- Joins an upright servo motor, shaft down, to the cast pedestal of a robot's base drive.
- Pedestal: a pad 156 mm square, with a bore 102 across and 6 deep, and four M10 threads on a 165 circle. An O-ring in the pad seals against this part.
- Motor: 142 mm square, 15.5 kg, with a spigot 130 across and 3 long, and four holes for M10 on the same 165 circle.
- The motor's face must stand 10 mm above the pad.
- The motor's pinion carries a ball bearing 68 across. Motor, pinion and bearing must lift out together with this part left in place.
- The pinion's bearing has its own seat in the pedestal.
- Torque: 54 N m peak.
- Grease below, dust and splashes outside. 400 a year.

The motor's 130 mm spigot does not fit the pedestal's 102 mm bore, so this plate has to step from one to the other. It is 160 mm square and 10 thick, with a 4 mm spigot below, so it is milled from 6061 plate of more than 14 mm. It is painted black only where it shows: a coat of 0.05 mm would take 0.1 mm from the recess, which has 0.04 to spare, so the recess, spigot, groove and clamped faces are masked.

Above, a recess 4 mm deep takes the motor's spigot with 0.04 mm of play and leaves 1 mm under its end. Below, a spigot 4 mm long enters the pedestal with 0.15 mm. That looser fit lets the motor settle true to the pinion's bearing as the screws are tightened.

The through bore is 70 mm, so the 68 mm bearing comes up with the motor.

The four M10 screws pass through motor and plate into the pad, so the plate needs no threads. Torque is no problem: 54 N m on a radius of 82.5 mm is 164 N a screw. A groove in the top face holds an O-ring against the motor; the flat underside closes on the pad's.

The model, in CadQuery:

```python
"""J1 motor plate."""

import cadquery as cq

FIT = 0.04  # play on the diameter of a pilot
EASY_FIT = 0.15  # of a pilot that is set true as its screws are tightened
LEAD_IN = 0.5
CLEARANCE = {3: 3.4, 4: 4.5, 5: 5.5, 6: 6.6, 8: 9, 10: 11, 12: 13.5, 16: 18}
GROOVE = {2: (2.5, 1.5), 3: (4, 2.3)}  # face groove for an O-ring's cord: width, depth

LARGE_SPIGOT = 130
LARGE_SPOTS = 165
LARGE_SCREW = 10
LARGE_RING = (134, 2)
PEDESTAL_BORE = 100
ADAPTOR = 160
ADAPTOR_THICK = 10
ADAPTOR_BORE = 70

ADAPTOR_SPIGOT = (PEDESTAL_BORE + 2 - EASY_FIT, 4)

width, depth = GROOVE[LARGE_RING[1]]
middle = sum(LARGE_RING)

result = (
    cq.Workplane("XY")
    .box(ADAPTOR, ADAPTOR, ADAPTOR_THICK, centered=(True, True, False))
    .edges("|Z")
    .fillet(6)
    .faces("<Z")
    .workplane()
    .circle(ADAPTOR_SPIGOT[0] / 2)
    .extrude(ADAPTOR_SPIGOT[1])
    # motor's pilot seat, with its lead-in
    .faces(">Z")
    .workplane()
    .circle((LARGE_SPIGOT + FIT) / 2)
    .cutBlind(-4)
    .faces(">Z")
    .edges("%CIRCLE")
    .edges(cq.selectors.RadiusNthSelector(-1))
    .chamfer(LEAD_IN)
    # O-ring groove
    .faces(">Z")
    .workplane()
    .circle((middle + width) / 2)
    .circle((middle - width) / 2)
    .cutBlind(-depth)
    # bore and screw holes
    .faces(">Z")
    .workplane()
    .hole(ADAPTOR_BORE)
    .faces(">Z")
    .workplane()
    .polarArray(LARGE_SPOTS / 2, 45, 360, 4)
    .hole(CLEARANCE[LARGE_SCREW])
)
```
